- This piece joins the top of a gas muscle to the steel frame that hangs it from a shoulder strap.
- Datum: the muscle's axis, with x across the back and y toward the frame.
- Muscle end: a flat shoulder with an M6 thread on the axis, and a 4 mm dowel at x = 9, standing 4 mm out.
- Frame: 6 mm thick, with two legs 6 mm square at x = −35.5 and x = 33, both at y = 6.5. Each reaches 6 mm below its own shoulder.
- Load: 800 N along the muscle's axis, shared by the legs. The dowel takes the torque of the M6 screw.
- A hex key must reach the screw from above.
- Worn on the body: sweat, wipes, clothing.
- Yearly need: 400.

The foot is a short beam, held at two legs and pulled down in the middle. The largest moment is 800 x 35.5 x 33 / 68.5 = 13,700 N mm. At the screw hole the section is 26 − 6.6 = 19.4 mm wide and 6 mm thick, so the stress is 13,700 / (19.4 x 6²/6) = 118 MPa. 304 stainless yields at 215 MPa, welds well and needs no coating.

Six millimetres also matches the legs, which end flush with the underside. They stand in 6.2 mm notches, open at the ends, which locate the frame for welding and leave about 3 mm of metal on each side. The arms taper toward the notches as the bending falls off. The legs' offset twists them with 400 x 6.5 = 2,600 N mm, only about 20 MPa.

The outline, the notches and the 6.6 mm screw hole come off the laser in one cut. Only the 4.1 mm dowel hole is drilled, in a jig, because it has to fit closely. Corners are rounded by 2 mm and the part is tumbled, as it lies near clothing.

CAD program (OpenSCAD, mm):

```openscad
/* Hanger foot. */

$fn = 96;

PIN = 4;
PIN_AT = 9;
PIN_PLAY = 0.1;
HANGER_IN = -35.5;
HANGER_OUT = 33;
HANGER_BAR = 6;
HANGER_T = 6;
HANGER_N = 6.5;
HANGER_FOOT = [13, 6];
WELD_PLAY = 0.2;
eps = 0.01;

module foot_blank() {
    wide = HANGER_FOOT[0];
    narrow = HANGER_FOOT[1];
    ends = [HANGER_IN - HANGER_BAR / 2, HANGER_OUT + HANGER_BAR / 2];

    difference() {
        offset(r = 2) offset(delta = -2)
            polygon([
                [ends[0], HANGER_N + narrow],
                [ends[0], HANGER_N - narrow],
                [-wide, -wide],
                [wide, -wide],
                [ends[1], HANGER_N - narrow],
                [ends[1], HANGER_N + narrow],
                [wide, wide],
                [-wide, wide]
            ]);
        for (x = [HANGER_IN, HANGER_OUT])
            translate([x, HANGER_N])
                square([HANGER_BAR + WELD_PLAY, HANGER_T + WELD_PLAY], center = true);
        circle(d = 6.6);
    }
}

module foot() {
    difference() {
        linear_extrude(height = HANGER_T, center = true)
            foot_blank();
        translate([PIN_AT, 0, 0])
            cylinder(d = PIN + PIN_PLAY, h = HANGER_T + 2 * eps, center = true);
    }
}

foot();
```
